Output shaft of a steering servo, working in mud and water. Heights are from the lower face of its lower bearing.

- Lower bearing 5 × 11 × 3, its inner ring on a fixed stand.
- Upper bearing 6 × 10 × 2.5 from 8.8, then an O-ring 6 × 0.8 up to 12.4.
- Driving pinion: 10 teeth, module 0.5, 20°, shift +0.4, 10.5 mm away, from 1.55 to 6.2. We need 3.2:1 in a room of 8.5 mm radius.
- On the pinion's axis, a wheel Ø13.9 from 6.2 to 8.6.
- Sensor tab 2.6 long, 2.1 over its ribs, from 3.0 to 4.5, to be turned without play.
- Arm: 25-tooth, 5.9 mm spline ending at 16.9, M3 screw.
- The case has a track between 6.2 and 8.8, from 5.2 to 8.3 mm radius and centred on the side away from the pinion. Its ends stop a 2 mm wide dog at ±95°.

Stall is 2.55 N·m, with 127 N from the arm.

Spline and seal track stand in the wet and have to be hard, so the whole shaft is 420 stainless steel: turned, milled, hobbed, hardened and ground.

The ratio asks for 32 teeth. A shift of -0.4 matches the pinion and gives a 16.6 mm tip circle, inside the room. The face is 4.2 mm wide for a tooth load of 2.55 / 0.008 = 319 N.

There is little height, so the lower bearing sits inside the gear, in a 13 mm hub with a lightly tight 10.99 mm seat. Above it, a 2 mm slot grips the sensor's ribbed tab.

The stop dog is cut from the solid on the gear's upper face, 2.3 high and blended into the collar under the upper bearing. The collar is 6.8 mm, which clears the neighbouring wheel.

The arm's thread is 6 mm deep. At the spline's 5.25 mm root, round that thread, stall twists the steel with about 100 MPa.

The part in FreeCAD (millimetres):

```python
"""Output gear. z = 0 is the lower face of its teeth, 1.75 above the lower face of the lower bearing.

Names in _Z count from the case's seam, 1.3 below that bearing face.
"""

import math
import FreeCAD as App
import Part
from FreeCAD import Vector

BOSS_Z = 14.3
LEAD_IN = 0.2
PRESSURE_ANGLE, BACKLASH = 20, 0.015  # each tooth is thinned by this
OUTPUT_MODULE, OUTPUT_COUNT, OUTPUT_SHIFT = 0.5, 32, -0.4
ROOT_ROUND = 0.3  # height of the rounded root, in modules
WHEEL_3_W = 2.4
OUTPUT_W = 4.2
LIGHT_PRESS = 0.01
SLIP = 0.015
END_PLAY = 0.05
WHEEL_GAP = 0.25
BUSH_PROUD = 0.15
SEAM_GAP = 0.4
DECK_Z = -SEAM_GAP
GEAR_1_Z = DECK_Z + BUSH_PROUD + END_PLAY
PINION_1_L = 3
OUTPUT_Z = GEAR_1_Z + PINION_1_L + WHEEL_GAP
BELL_Z = OUTPUT_Z + OUTPUT_W
WHEEL_3_Z = BELL_Z + WHEEL_GAP
GEARS_TOP_Z = WHEEL_3_Z + WHEEL_3_W
CEILING_Z = GEARS_TOP_Z + END_PLAY + BUSH_PROUD
SPLINE_TEETH, SPLINE_D, SPLINE_ROOT = 25, 5.9, 5.25  # 25T servo spline, with grooves of 90 degrees
SPLINE_Z, SPLINE_CHAMFER, SPLINE_RUNOUT = 18.2, 0.4, 0.35
HORN_SCREW, HORN_THREAD, HORN_HOLE = 3, 6, 7  # M3 arm screw
HORN_SINK_D = 3.3
UPPER_BORE = 6  # MR106, open
LOWER_OUTSIDE, LOWER_W = 11, 3  # 618/5, open
JOURNAL_D = UPPER_BORE - SLIP
LOWER_SEAT_D = LOWER_OUTSIDE - LIGHT_PRESS
COLLAR_D, COLLAR_R, RELIEF_D, RELIEF_H = 6.8, 0.2, 9, 0.3
HUB_D = 13
HUB_H = 1.75
STOP_R, STOP_W, STOP_H, STOP_BLEND, STOP_CORNER = 6.8, 2, 2.3, 2.1, 0.3  # a dog, cut from the solid on the gear's upper face
DRIVE_SLOT_W, DRIVE_SLOT_L, DRIVE_SLOT_H = 2, 5, 1.5


def polar(r, degrees):
    return Vector(r * math.cos(math.radians(degrees)), r * math.sin(math.radians(degrees)), 0)


def line(a, b):
    return Part.LineSegment(a, b).toShape()


def arc(a, b, c):
    return Part.Arc(a, b, c).toShape()


def spline(points):
    curve = Part.BSplineCurve()
    curve.interpolate(points)
    return curve.toShape()


def tip_d(module, count, shift):
    return module * (count + 2 + 2 * shift)


def root_d(module, count, shift):
    return module * (count - 2.5 + 2 * shift)


def gear_outline(module, count, shift):
    """Involute spur teeth, the first on +X."""
    alpha = math.radians(PRESSURE_ANGLE)
    base = module * count / 2 * math.cos(alpha)
    top, foot, pitch = tip_d(module, count, shift) / 2, root_d(module, count, shift) / 2, 360 / count
    thick = (math.pi / 2 + 2 * shift * math.tan(alpha) - BACKLASH / module) / count

    def half(r):
        roll = math.acos(min(1, base / r))
        return math.degrees(thick + math.tan(alpha) - alpha - math.tan(roll) + roll)

    low = foot + ROOT_ROUND * module
    flank = [low + (top - low) * k / 5 for k in range(6)]
    edges = []
    for a in (k * pitch for k in range(count)):
        edges += [
            spline([polar(r, a - half(r)) for r in flank]),
            arc(polar(top, a - half(top)), polar(top, a), polar(top, a + half(top))),
            spline([polar(r, a + half(r)) for r in reversed(flank)]),
            arc(polar(low, a + half(low)), polar(foot, a + pitch / 2), polar(low, a + pitch - half(low))),
        ]
    return Part.Face(Part.Wire(edges))


def spline_points():
    """Corners of the 25T spline, a groove on +X."""
    pitch, half = 360 / SPLINE_TEETH, 45 - math.degrees(math.asin(SPLINE_ROOT / SPLINE_D / math.sqrt(2)))
    corners = ((SPLINE_ROOT, 0), (SPLINE_D, half), (SPLINE_D, pitch - half))
    return [polar(d / 2, k * pitch + a) for k in range(SPLINE_TEETH) for d, a in corners]


def stop_outline():
    """The collar under the upper bearing, with the stop dog toward -X."""
    r, side = COLLAR_D / 2, STOP_W / 2
    tilt = math.degrees(math.asin((side + STOP_BLEND) / (r + STOP_BLEND)))
    blend = polar(r + STOP_BLEND, 180 - tilt)
    corner = Vector(STOP_CORNER - STOP_R, side - STOP_CORNER, 0)
    points = [
        polar(r, 180 - tilt),
        blend + polar(STOP_BLEND, -(90 + tilt) / 2),
        Vector(blend.x, side, 0),
        Vector(corner.x, side, 0),
        corner + polar(STOP_CORNER, 135),
        Vector(-STOP_R, corner.y, 0),
    ]
    other = [Vector(p.x, -p.y, 0) for p in points]
    return Part.Face(Part.Wire([
        arc(*points[:3]),
        line(points[2], points[3]),
        arc(*points[3:]),
        line(points[5], other[5]),
        arc(other[5], other[4], other[3]),
        line(other[3], other[2]),
        arc(other[2], other[1], other[0]),
        arc(other[0], Vector(r, 0, 0), points[0]),
    ]))


def slot_outline(length, width):
    x, r = (length - width) / 2, width / 2
    return Part.Face(Part.Wire([
        line(Vector(-x, -r, 0), Vector(x, -r, 0)),
        arc(Vector(x, -r, 0), Vector(x + r, 0, 0), Vector(x, r, 0)),
        line(Vector(x, r, 0), Vector(-x, r, 0)),
        arc(Vector(-x, r, 0), Vector(-x - r, 0, 0), Vector(-x, -r, 0)),
    ]))


collar, journal, top = CEILING_Z - OUTPUT_Z, BOSS_Z - OUTPUT_Z, SPLINE_Z - OUTPUT_Z

points = spline_points()
splined = Part.Face(Part.makePolygon(points + points[:1])).extrude(Vector(0, 0, top - journal))
splined.translate(Vector(0, 0, journal))
r = SPLINE_D / 2 - SPLINE_CHAMFER
chamfer = Part.Face(Part.makePolygon([
    Vector(r, 0, top), Vector(r + 1, 0, top - 1), Vector(r + 1, 0, top), Vector(r, 0, top),
])).revolve(Vector(0, 0, 0), Vector(0, 0, 1), 360)
splined = splined.cut(chamfer)
runout = Part.makeCone(JOURNAL_D / 2, JOURNAL_D / 2 - 2 * SPLINE_RUNOUT, 2 * SPLINE_RUNOUT, Vector(0, 0, journal))

# journal, collar, stop dog, wheel and hub
wheel = gear_outline(OUTPUT_MODULE, OUTPUT_COUNT, OUTPUT_SHIFT).extrude(Vector(0, 0, OUTPUT_W))
stop = stop_outline().extrude(Vector(0, 0, STOP_H))
stop.translate(Vector(0, 0, OUTPUT_W))
part = wheel.fuse([Part.makeCylinder(COLLAR_D / 2, collar), stop]).removeSplitter()
foot_edges = [
    e for e in part.Edges
    if all(abs(v.Z - OUTPUT_W) < 1e-4 and math.hypot(v.X, v.Y) < STOP_R + 0.1 for v in e.Vertexes)
]
part = part.makeFillet(COLLAR_R, foot_edges)
part = part.fuse([
    Part.makeCylinder(JOURNAL_D / 2, journal),
    runout,
    splined,
    Part.makeCylinder(HUB_D / 2, HUB_H, Vector(0, 0, -HUB_H)),
]).removeSplitter()

# seat of the lower bearing and slot for the sensor
bottom = Vector(0, 0, -HUB_H)
slot = slot_outline(DRIVE_SLOT_L, DRIVE_SLOT_W).extrude(Vector(0, 0, DRIVE_SLOT_H))
slot.translate(Vector(0, 0, LOWER_W + RELIEF_H - HUB_H))
for tool in (
    Part.makeCone(LOWER_OUTSIDE / 2 + LEAD_IN, LOWER_OUTSIDE / 2 - LEAD_IN, 2 * LEAD_IN, bottom),
    Part.makeCylinder(LOWER_SEAT_D / 2, LOWER_W, bottom),
    Part.makeCylinder(RELIEF_D / 2, LOWER_W + RELIEF_H, bottom),
    slot,
):
    part = part.cut(tool)

# M3 for the arm's screw
for tool in (
    Part.makeCylinder(HORN_SCREW / 2, HORN_THREAD, Vector(0, 0, top - HORN_THREAD)),
    Part.makeCylinder(1.25, HORN_HOLE, Vector(0, 0, top - HORN_HOLE)),
    Part.makeCone(0, HORN_SINK_D / 2, HORN_SINK_D / 2, Vector(0, 0, top - HORN_SINK_D / 2)),
):
    part = part.cut(tool)

result = part.removeSplitter()
Part.show(result)
```
